Each of the six stages in our vertical water pump has an impeller with five blades between two covers. Design the cover on the inlet side. It turns with the blades at 2975 rpm in clean, partly chlorinated water of up to 80 °C.

Heights count upward from the lower end of the fixed neck ring around the inlet. This ring is 8 mm high with a bore of 55.25 mm radius. The cover runs inside it with 0.25 mm radial clearance, and so holds back the stage's 2.3 bar. Below the ring the fixed bore is 56.5 mm in radius.

The blades' lower edges run straight from 58 mm radius at height 17.6 mm to 83 mm radius at height 33.3 mm. Beyond the impeller a fixed dish takes over the water. It begins at 86 mm radius, with its upper face at height 35 mm. We need 9,000 covers a year.

At 9,000 a year drawing tools pay, so this is a cone with a cup at its middle, drawn from 1.5 mm sheet. The cup's bottom is trimmed off to open the eye. The sheet is 316 because of the chlorine, and it welds to the blades.

The loads allow thin sheet. Pressure round the eye gives 0.23 × 55 / 1.5 = 8 MPa. Spinning adds about 8000 × 26.3² = 5.5 MPa at the rim.

The eye is 110 mm outside, which leaves the 0.25 mm in the neck ring. Its straight part reaches past both ends of the ring, so the ring's whole bore seals. A bend of 7.5 mm radius on the water side leads into the cone.

The cone rises at 32°, along the blades' edges. Its rim is cut parallel to the axis at 84.5 mm radius, 1.5 mm short of the dish. Carried on across that gap, the slope arrives level with the dish's upper face.

The model, in build123d:

```python
"""Front shroud. z = 0 is the eye's lower end, 2 mm below the lower end of the neck ring."""

import math
from build123d import *

SHEET = 1.5
SLOPE = 1.6  # of the flow out of an impeller: outward for each step up
EYE_R = 55
EYE_H = 16
IMPELLER_R = 84.5
FRONT_LINE = [(EYE_R, 0), (EYE_R, EYE_H, 6), (IMPELLER_R, EYE_H + (IMPELLER_R - EYE_R) / SLOPE)]


def beside(line, gap):
    """The line that runs this far to the left of another."""
    ways = [(Vector(*b[:2]) - Vector(*a[:2])).normalized() for a, b in zip(line, line[1:])]
    points = []
    for (x, y, *radius), before, after in zip(line, [ways[0], *ways], [*ways, ways[-1]]):
        mitre = (before + after) * gap / (1 + before.dot(after))
        points.append((x - mitre.Y, y + mitre.X, *[r - gap * math.copysign(1, before.cross(after).Z) for r in radius]))
    return points


def between(line, x):
    """The second coordinate of a line of straights, at this first one."""
    points = sorted(point[:2] for point in line)
    (x0, y0), (x1, y1) = next((pair for pair in zip(points, points[1:]) if x <= pair[1][0]), points[-2:])
    return y0 + (y1 - y0) * (x - x0) / (x1 - x0)


def rounded(points):
    """For each corner of a closed line its point, or the start, middle and end of its arc."""
    spots, result = [Vector(*point[:2]) for point in points], []
    for k, (spot, (_, _, *radius)) in enumerate(zip(spots, points)):
        if not any(radius):
            result.append([spot])
            continue
        back, ahead = ((spots[(k + step) % len(spots)] - spot).normalized() for step in (-1, 1))
        half = math.radians(back.get_angle(ahead)) / 2
        reach, bow = radius[0] / math.tan(half), radius[0] / math.sin(half) - radius[0]
        result.append([spot + back * reach, spot + (back + ahead).normalized() * bow, spot + ahead * reach])
    return result


def outline(*points, on=Plane.XZ):
    bends = rounded(points)
    with BuildSketch(on) as sketch:
        make_face([*[Edge.make_three_point_arc(*bend) for bend in bends if bend[1:]],
                   *[Edge.make_line(a[-1], b[0]) for a, b in zip(bends, [*bends[1:], bends[0]]) if (a[-1] - b[0]).length > 1e-6]])
    return sketch.sketch


def turned(*points):
    with BuildPart() as body:
        revolve(outline(*points), Axis.Z)
    return body.part


line = FRONT_LINE
thickness = SHEET

back = beside(line, thickness)
for end, leg in ((0, back[:2]), (-1, back[-2:])):
    if abs(leg[0][0] - leg[1][0]) > thickness:
        back[end] = (line[end][0], between(leg, line[end][0]))

result = turned(*line, *back[::-1])
```
